- Hides the motor, valves and wiring under a load lock, at the front and on the right, and carries the emergency stop. Origin: lock's centre plane, rear face and underside; the front is −y.
- Lock body above: sides at x = ±150, front at y = −574. Its rear flange begins at y = −20.
- Right-hand batten: outer face at x = 148.5, M4 threads at y = −562 and −413, z = −10.
- Bottom tray: side at x = 148.5, underside at z = −313, M4 threads at y = −558 and −250, z = −299.
- A flat left-hand sheet, x = −150 to −148.5, meets the front from behind.
- Stop button: 48 mm head, centred at x = 0, z = −50, in a sunk well 80 × 76 mm inside and 36 mm deep. The arm's motor mount begins at x = 50.
- People lean on it and strike the button.
- It must come off for service. 30 a year.

The front and the right side are one sheet with a single bend, so the right-hand front corner has no seam. I leave the left side separate. With sides 553 mm deep and only 300 mm apart, a folded U would strike the brake's ram on its second bend.

The sheet is 1.5 mm DC01. It welds easily to the left side and to the button's well, and the whole is then brushed and powder-coated. Steel also suits a panel that is leant on and struck.

The sheet lies flush with the lock's front and side. It starts 1 mm below the lock and stops 1 mm short of the rear flange, so the coated edges do not rub. Its lower edge is level with the tray's underside. Four 4.5 mm holes on the right take the screws into batten and tray.

The opening for the well is 80 × 76 mm and leaves at least 14 mm round the button's head. Centred on the front, it keeps the well clear of the motor mount.

The model, in build123d:

```python
"""Lock cover. Front and right side."""

from build123d import *

UP = (0, 0, 1)
RIGHT = (1, 0, 0)
FRONT = (0, -1, 0)
BACK = (0, 1, 0)
CLEAR = {3: 3.4, 4: 4.5, 5: 5.5, 6: 6.6, 8: 9, 10: 11, 16: 16.5, 20: 20.5, 22: 22.5}
SHEET = 2
LOCK_W = 300
LOCK_L = 574
LOCK_FLANGE_T = 20
COVER_H, COVER_T, COVER_TOP_SCREWS, COVER_FOOT_SCREWS = 313, 1.5, (-562, -413), (-558, -250)
BATTEN = (15, 20)
STOP_Z = -50
WELL = (80, 76, 36)
CUT = Mode.SUBTRACT
BELOW = (Align.CENTER, Align.CENTER, Align.MAX)


def seat(point, way=UP, across=None):
    """A place whose z points along way."""
    way = Vector(way).normalized()
    across = Vector(across or (BACK if abs(way.X) > 0.9 else RIGHT))
    return Location(Plane(origin=point, x_dir=across - way * across.dot(way), z_dir=way))


def seats(points, way=UP, frame=Pos()):
    return [frame * seat(point, way) for point in points]


def slab(w, l, r, z0, z1, frame=Pos(), mode=Mode.ADD):
    with BuildSketch(Plane(frame).offset(z0)) as outline:
        RectangleRounded(w, l, r)
    extrude(outline.sketch, z1 - z0, mode=mode)


def profile(plane, points):
    """A closed outline; a third number rounds that corner."""
    with BuildSketch(plane) as outline:
        Polygon(*[point[:2] for point in points], align=None)
        for u, v, r in [point for point in points if len(point) == 3]:
            fillet(outline.vertices().sort_by_distance((u, v, 0))[0], r)
    return outline.sketch


def prism(plane, points, start, end, mode=Mode.ADD):
    extrude(profile(plane.offset(start), points), end - start, dir=plane.z_dir, mode=mode)


def drill(places, d, depth):
    """Holes that go in against each place's z; a tapped hole has its thread's major diameter."""
    with Locations(*places):
        Cylinder(d / 2, depth, align=BELOW, mode=CUT)


def fold(plane, points, start, end, t=SHEET):
    """Sheet folded along an anticlockwise outer line, with an inside radius of one thickness."""
    line = [Vector(*point) for point in points]
    inward = [Vector(UP).cross(b - a).normalized() for a, b in zip(line, line[1:])]
    mitres = [inward[0], *[(a + b) / (1 + a.dot(b)) for a, b in zip(inward, inward[1:])], inward[-1]]
    inner = [tuple(point + mitre * t)[:2] for point, mitre in zip(line, mitres)][::-1]
    prism(plane, [points[0], *[(*q, 2 * t) for q in points[1:-1]], points[-1], inner[0], *[(*q, t) for q in inner[1:-1]], inner[-1]], start, end)


def cover_screws(s):
    return seats([*[(s * LOCK_W / 2, y, -BATTEN[1] / 2) for y in COVER_TOP_SCREWS], *[(s * LOCK_W / 2, y, 14 - COVER_H) for y in COVER_FOOT_SCREWS]], (s, 0, 0))


x = LOCK_W / 2
with BuildPart() as p:
    fold(Plane.XY, [(-x, -LOCK_L), (x, -LOCK_L), (x, -LOCK_FLANGE_T - 1)], -COVER_H, -1, COVER_T)
    drill(cover_screws(1), CLEAR[4], COVER_T)
    slab(*WELL[:2], 2, -COVER_T, 0, seat((0, -LOCK_L, STOP_Z), FRONT), CUT)

result = p.part
```
